In a prosthetic finger a link on each side of the drive tube makes the outer joint bend with the knuckle. It connects two pins, 3.17 mm in diameter and 43.42 mm apart, and turns on both. Each pin leaves 1.05 mm between the fork's cheek and its own 4 mm head. The tube's flank runs 1.4 mm from the cheek, so the link must pass through that gap. Two bush flanges stand in the gap as well. One, 5.6 mm in diameter, is on the knuckle's axis: with the finger fully bent, the line between the pins passes 4.19 mm from that axis, on the side of the back of the hand. The other, 4.3 mm in diameter, is on the outer joint's axis: with the finger straight, the line passes 3.91 mm from it, on the palm side. A knock on the fingertip pushes or pulls each link with about 155 N, and it must spring back. The links lie under a rubber sleeve where sweat can collect. The hand has eight, and 1,200 are needed a year.

The gap asks for something flat, so I cut the link from 1 mm strip and stand it on edge beside the tube. Round wire with bent eyes would be thicker at the eyes and less exact in length. Hard-rolled 301 is springy as delivered and resists sweat, so no heat treatment can warp the part.

The strip is 2.4 mm deep. Pushing is the hard case, because the link could buckle sideways. With pinned ends that takes π² × 190,000 × 0.2 / 43.4² = about 200 N, against 155 N, and the pin heads help by guiding the ends.

The line between the eyes bows by 0.8 mm, toward the back of the hand. That leaves 0.5 mm to the knuckle's flange and 0.26 mm to the outer joint's. Fitted the other way up, the link would foul the knuckle's flange by over 0.1 mm. The bow adds 155 × 0.8 = 124 N mm of bending, and the total stress stays near 200 MPa.

The eyes are closed, 5 mm outside, with 0.9 mm of metal round the 3.2 mm hole and blended necks. Laser cutting gives the outline without a die. The holes are then reamed in a jig, which sets the distance that the joint depends on.

The part in CadQuery (millimetres):

```python
"""Coupling wire."""

import math
import cadquery as cq

MIDDLE = (44, 6.5)
PIN_D = 3.2
WIRE_ON_CARRIER, WIRE_ON_SEGMENT, STRAIGHT_BEND = (5, 4), (5.3, -2.8), 15
WIRE_THICK = 1
WIRE_DEPTH, WIRE_BOW, EYE_D, EYE_BLEND = 2.4, 0.8, 5, 2  # the wire is flat and stands on edge


def polar(r, degrees):
    return r * math.cos(math.radians(degrees)), r * math.sin(math.radians(degrees))


def flexed(point, degrees):
    """A point (x, z) turned toward the palm."""
    c, s = polar(1, degrees)
    return point[0] * c + point[1] * s, point[1] * c - point[0] * s


WIRE_SPAN = math.dist(WIRE_ON_CARRIER, [m + c for m, c in zip(MIDDLE, flexed(WIRE_ON_SEGMENT, STRAIGHT_BEND))])
EYES = [(0, 0), (WIRE_SPAN, 0)]


def make_coupling_wire():
    """A bowed flat spring with a closed, reamed eye at each end. It springs back from a pull of 850 N, which is 130 N on a bent fingertip;
    the pair bears over 45 N on the nail before it bows aside."""
    half = WIRE_SPAN / 2
    bow_radius = (half**2 + WIRE_BOW**2) / (2 * WIRE_BOW)
    lean = math.degrees(math.asin(half / bow_radius))
    dx, dy = polar(WIRE_DEPTH / 2, 90 + lean)  # from the first eye's centre to the wire's upper edge

    wire = (
        cq.Workplane("XY")
        .moveTo(dx, dy)
        .threePointArc((half, WIRE_BOW + WIRE_DEPTH / 2), (WIRE_SPAN - dx, dy))
        .lineTo(WIRE_SPAN + dx, -dy)
        .threePointArc((half, WIRE_BOW - WIRE_DEPTH / 2), (-dx, -dy))
        .close()
        .extrude(WIRE_THICK)
    )
    eyes = cq.Workplane("XY").pushPoints(EYES).circle(EYE_D / 2).extrude(WIRE_THICK)
    return (
        wire.union(eyes)
        .edges("|Z")
        .filter(lambda e: 0 < e.Center().x < WIRE_SPAN)
        .fillet(EYE_BLEND)
        .faces(">Z")
        .workplane(origin=(0, 0, 0))
        .pushPoints(EYES)
        .hole(PIN_D)
    )


result = make_coupling_wire()
```
